This lower half of a clean-room wafer shipper holds a taped steel film frame, 212 mm over its flats, 228 mm over the round and 1.2 mm thick, for gloved fingers to lift out; it must drain static at -20 to 55 °C, and 30,000 are needed a year. In mm from the bench and the frame's centre, the lid's square skirt is 232 wide inside at 0.85 height and 229 at 4.9, then leans in by 1.5°, with corner arcs centred 97 off both centre lines, catches of 2 radius at 9.7 height reaching in to 154.1 on the diagonals, a ceiling at 13.3 that steps up to 15.3 over the wafer, and ribs at 8.1 pressing the frame by 0.4. Stacked, it bears 25 N on L-shaped bosses with tops at 7.45, 104 to 113 off the centre lines, above a deck at 0.75 that steps up to 2.75 within 98 of the centre, and a 226 wide hinge strip lies 120 to 125 back.

The fits are all on the upper face, so I vacuum form PP ESD sheet into a hollow tool that touches that face. The sheet is 1.0 mm, about 0.85 mm after drawing.

- **Floor:** ribs at 8.1 mm, 0.4 mm of press and a 1.2 mm frame put it at 7.3 mm.
- **Pocket:** 214.4 mm at its foot leaves 1.2 mm beside each flat. Walls leaning 20° guide the frame down.
- **Finger wells:** diagonal channels fall to 5 mm deep under the frame's rim. Their undersides, at 1.45 mm, clear the deck below by 0.7 mm.
- **Rim:** the lower tier is 231 mm wide, with 0.5 mm of play a side. The upper tier starts at 229.3 mm and presses on the skirt by about 0.13 mm a side. Grooves in its corners take the catches.
- **Corner seats:** the floor rises by 1 mm there, so its underside rests on the bosses at 7.45 mm.
- **Flange:** it runs 125 mm back to carry the hinge strip. Two notches in front let a thumb reach the lid's edge.

The part in CadQuery (millimetres):

```python
"""Base."""

import math

import cadquery as cq

WALL = 0.85  # the sheet after drawing, taken as even
BLEND, DRAFT = 1, 5  # of the formed edges and walls
PLATE, PLATE_T = 330, 15  # the plate that each form stands on, with a margin of 50 for the sheet to draw from
WIDTH, FRONT, REAR = 250, 131, 117.5
FRONT_R, REAR_R, NECK_R = 15, 9, 2.5
NOTCH_R = 10
BASE_NOTCH_X = 66
HINGE_L = 226
FOLD_Y = 125
MOUTH, SKIRT, CORNER_AT = 232, 229, 97  # skirt, rim, well and bosses share their corners' centres
STEP_Z, RIM_Z, DECK_Z = 3.5, 12.6, 13.3
MOUTH_DRAFT, SKIRT_DRAFT = 3, 1.5
LEAD_R = 1.5  # the skirt's mouth and the rim's top lead each other on
MOUTH_PLAY, GRIP = 0.5, 0.15  # a side; the rim's upper tier is larger than the skirt and presses on it all round, against dust
SNAP_Z, SNAP_R, SNAP_DEPTH = 9.7, 2, 0.6  # the depth counts from the tier's foot
SNAP_BEND, SNAP_ARC = 20, 90  # the bead is flatter than the corner, and so runs out at both ends
FRAME_FLATS = 212
FLOOR_Z = 7.3  # leaves 7 of headroom over a taped wafer
WELL, WELL_R = 218.4, 8  # width at the floor in the corners, and the blend from there to the pocket
POCKET, LEAD_IN = FRAME_FLATS + 2.4, 20  # takes the flats of a film frame 150, which slide down its walls
SEAT_AT, SEAT_END, SEAT_H, SEAT_R = 102, 80, 1, 4  # the next shipper's bosses enter the rim's hollow and carry these seats
PAD_D, RING_D, CHANNEL_W, CHANNEL_L, CHANNEL_H = 120, 140, 17, 272, 2
FINGER_AT, FINGER_H, RAMP = 109, 5, 20  # under the frame the channels fall into finger wells
FLOOR_R = 2.5


def outline(notch_x):
    """Trim line of a flange, with two thumb notches in front and the hinge's neck behind."""
    plan = (
        cq.Workplane()
        .polyline([
            (-WIDTH / 2, -FRONT), (WIDTH / 2, -FRONT), (WIDTH / 2, REAR), (HINGE_L / 2, REAR),
            (HINGE_L / 2, FOLD_Y), (-HINGE_L / 2, FOLD_Y), (-HINGE_L / 2, REAR), (-WIDTH / 2, REAR),
        ])
        .close()
        .extrude(DECK_Z)
    )
    for width, y, radius in ((WIDTH, -FRONT, FRONT_R), (WIDTH, REAR, REAR_R), (HINGE_L, REAR, NECK_R)):
        for x in (-width / 2, width / 2):
            plan = plan.edges(cq.selectors.NearestToPointSelector((x, y, DECK_Z / 2))).fillet(radius)
    notches = cq.Workplane().pushPoints([(-notch_x, -FRONT), (notch_x, -FRONT)]).circle(NOTCH_R).extrude(DECK_Z)
    return plan.cut(notches)


def rounded(width):
    """A square with its corners' centres at CORNER_AT."""
    return cq.Sketch().rect(width, width).vertices().fillet(width / 2 - CORNER_AT).reset()


def plug(lower, upper, top_z):
    """The two-tier block on its plate, from which both halves start."""
    block = cq.Workplane(origin=(0, 0, WALL)).rect(PLATE, PLATE).extrude(-PLATE_T)
    ledge = lower - 2 * (STEP_Z - WALL) * math.tan(math.radians(MOUTH_DRAFT))
    rise = (ledge - upper) / 2
    for width, z, height, taper in (
        (lower, WALL, STEP_Z - WALL, MOUTH_DRAFT),
        (ledge, STEP_Z, rise, 45),
        (upper, STEP_Z + rise, top_z - STEP_Z - rise, SKIRT_DRAFT),
    ):
        tier = cq.Workplane(origin=(0, 0, z)).placeSketch(rounded(width)).extrude(height, taper=taper)
        block = block.union(tier)
    # Corner snaps
    corner = CORNER_AT * math.sqrt(2) + upper / 2 - CORNER_AT
    bead = (
        cq.Workplane("XZ")
        .moveTo(SNAP_BEND + SNAP_R, SNAP_Z)
        .circle(SNAP_R)
        .revolve(SNAP_ARC, (0, 0, 0), (0, 1, 0))
        .rotate((0, 0, 0), (0, 0, 1), -SNAP_ARC / 2)
        .translate((corner - SNAP_DEPTH - SNAP_BEND, 0, 0))
    )
    for angle in (45, 135, 225, 315):
        block = block.cut(bead.rotate((0, 0, 0), (0, 0, 1), angle))
    return block


def formed_edges(form):
    """All level edges but the plate's own."""
    return form.edges().filter(
        lambda e: e.BoundingBox().zlen < 0.01 and max(map(abs, e.Center().toTuple())) < PLATE / 2 - 1
    )


def foot_edges(room, top_z):
    """The edges where a room's walls meet its floor."""
    sides = room.faces().filter(lambda f: f.BoundingBox().zmax > top_z - 0.01)
    return sides.edges().filter(lambda e: e.BoundingBox().zmax < top_z - 0.01)


def well():
    """The room inside the base's rim, less an L-shaped seat in each corner."""
    corner = (
        cq.Sketch()
        .polygon([
            (SEAT_AT, SEAT_END), (WIDTH / 2, SEAT_END), (WIDTH / 2, WIDTH / 2), (SEAT_END, WIDTH / 2),
            (SEAT_END, SEAT_AT), (SEAT_AT, SEAT_AT), (SEAT_AT, SEAT_END),
        ])
        .vertices()
        .fillet(SEAT_R)
        .reset()
    )
    seat = cq.Workplane(origin=(0, 0, FLOOR_Z)).placeSketch(corner).extrude(SEAT_H, taper=45)
    seats = cq.Workplane(origin=(0, 0, FLOOR_Z)).rect(PLATE, PLATE).extrude(-PLATE_T)
    for angle in (0, 90, 180, 270):
        seats = seats.union(seat.rotate((0, 0, 0), (0, 0, 1), angle))
    seats = formed_edges(seats).fillet(LEAD_R)

    # Along the frame's flats the walls come in to the pocket's width
    inner = (WELL + POCKET) / 4
    bends = (
        cq.selectors.BoxSelector((-WELL, -SEAT_END, -1), (WELL, SEAT_END, 1))
        + cq.selectors.BoxSelector((-SEAT_END, -WELL, -1), (SEAT_END, WELL, 1))
    ) - cq.selectors.BoxSelector((-inner, -inner, -1), (inner, inner, 1))
    plan = (
        rounded(WELL)
        .parray(POCKET / 2 + WELL_R, 0, 360, 4)
        .slot(2 * SEAT_END - 3 * WELL_R, 2 * WELL_R, angle=90, mode="s")
        .reset()
        .vertices(bends)
        .fillet(WELL_R)
        .reset()
    )
    room = (
        cq.Workplane(origin=(0, 0, FLOOR_Z))
        .placeSketch(plan)
        .extrude(RIM_Z - FLOOR_Z, taper=-LEAD_IN)
        .cut(seats)
    )
    return foot_edges(room, RIM_Z).fillet(BLEND)


def channels():
    """Ring and diagonal channels between the middle pad and the four sector pads, with a finger well at each end."""
    bottom = FLOOR_Z - FINGER_H
    ramps = (
        cq.Workplane(origin=(0, 0, bottom))
        .rect(2 * FINGER_AT, 2 * FINGER_AT)
        .extrude(FINGER_H - CHANNEL_H, taper=90 - RAMP)
        .rotate((0, 0, 0), (0, 0, 1), 45)
    )
    bed = cq.Workplane(origin=(0, 0, bottom)).rect(2 * PLATE, 2 * PLATE).extrude(-PLATE_T).union(ramps)
    bed = formed_edges(bed).fillet(FLOOR_R)

    # The outline is drawn upright first, and its top face then extruded with the draft
    plan = cq.Workplane(origin=(0, 0, FLOOR_Z)).circle(RING_D / 2).extrude(-FINGER_H)
    for angle in (45, 135):
        plan = plan.union(
            cq.Workplane(origin=(0, 0, FLOOR_Z)).slot2D(CHANNEL_L, CHANNEL_W, angle).extrude(-FINGER_H)
        )
    plan = (
        plan.edges("|Z")
        .edges(cq.selectors.BoxSelector((-PAD_D / 2, -PAD_D / 2, 0), (PAD_D / 2, PAD_D / 2, FLOOR_Z)))
        .fillet(FLOOR_R)
    )
    room = plan.faces(">Z").wires().toPending().extrude(-FINGER_H, combine=False, taper=DRAFT)
    pad = cq.Solid.makeCone(
        PAD_D / 2 + FINGER_H * math.tan(math.radians(DRAFT)), PAD_D / 2, FINGER_H, cq.Vector(0, 0, bottom)
    )
    room = room.cut(cq.Workplane(obj=pad)).cut(bed)
    return foot_edges(room, FLOOR_Z).fillet(BLEND)


def base_form():
    """The solid whose skin is the upper face of the base."""
    form = plug(MOUTH - 2 * MOUTH_PLAY, SKIRT + 2 * GRIP, RIM_Z)
    form = formed_edges(form).filter(lambda e: 0 < e.Center().z < 2 * STEP_Z).fillet(BLEND)
    form = form.cut(well()).faces(">Z").edges().fillet(LEAD_R)
    form = form.cut(channels())
    reach = SEAT_AT - SEAT_R
    on_floor = cq.selectors.BoxSelector((-reach, -reach, FLOOR_Z - 0.01), (reach, reach, FLOOR_Z + 0.01))
    return form.edges(on_floor).fillet(BLEND)


base = base_form().faces("<Z").shell(-WALL).intersect(outline(BASE_NOTCH_X))

result = base
```
